Design the seat between a coil spring and the floating plate that carries a bead mill's drive. It must also cushion the drive when it reaches the end of its travel, up, down or sideways.

The plate is 8 mm thick. At each of four places it has an 18 mm hole, with one seat from above and one from below; a fixed 8 mm post passes through the middle. Measured from the plate's face, the spring works between 2 and 25 mm. It is 24 mm outside and 20 mm inside, and presses with up to 59 N. Inside it, a fixed steel stop 17 mm in diameter ends 14 mm from the plate. The drive should touch softly after 4 mm along the post and after 2.75 mm sideways, with no metal meeting metal. It passes through resonance at every start, perhaps 30 times a day, and some oil from its bushes may drip here. Eight per machine, 2,400 a year.

One rubber piece can be spring seat, end stop and side stop, because all three lie around the same post. NBR stands the oil. The shape is round and opens in a simple compression mould, which 2,400 a year will repay.

- **Flange:** 28 mm across and 2 mm thick, under the spring. The pressure is 59 N over the spring's ring of 138 mm², or 0.43 MPa.
- **Nose:** 8 mm high, so it ends 10 mm from the plate and meets the steel stop after 4 mm. It tapers from 19.5 mm, which centres the spring, to 17 mm. The taper gives the spring room to lean and helps the part out of the mould.
- **Bore:** 13.5 mm around the 8 mm post leaves 2.75 mm on each side, the sideways travel allowed.
- **Pilot:** 18 mm across and 3.8 mm long. Two of them meet in the 8 mm plate with 0.4 mm between them, and line its hole so that the post touches rubber.

The part in FreeCAD (millimetres):

```python
"""Spring seat. Rubber: its nose is the drive's end stop, and its bore the side stop."""

import FreeCAD as App
import Part
from FreeCAD import Vector

CUP_D = 28
SPIGOT_D = 19.5
STOP_D = 17
SEAT_T, SEAT_H, SEAT_PILOT, PILOT_L, SEAT_BORE = 2, 8, 18, 3.8, 13.5

pilot = Part.makeCylinder(SEAT_PILOT / 2, PILOT_L, Vector(0, 0, -PILOT_L))
flange = Part.makeCylinder(CUP_D / 2, SEAT_T)
nose = Part.makeCone(SPIGOT_D / 2, STOP_D / 2, SEAT_H, Vector(0, 0, SEAT_T))
bore = Part.makeCylinder(SEAT_BORE / 2, PILOT_L + SEAT_T + SEAT_H + 2, Vector(0, 0, -PILOT_L - 1))

seat = pilot.multiFuse([flange, nose]).cut(bore).removeSplitter()

result = seat
Part.show(result)
```
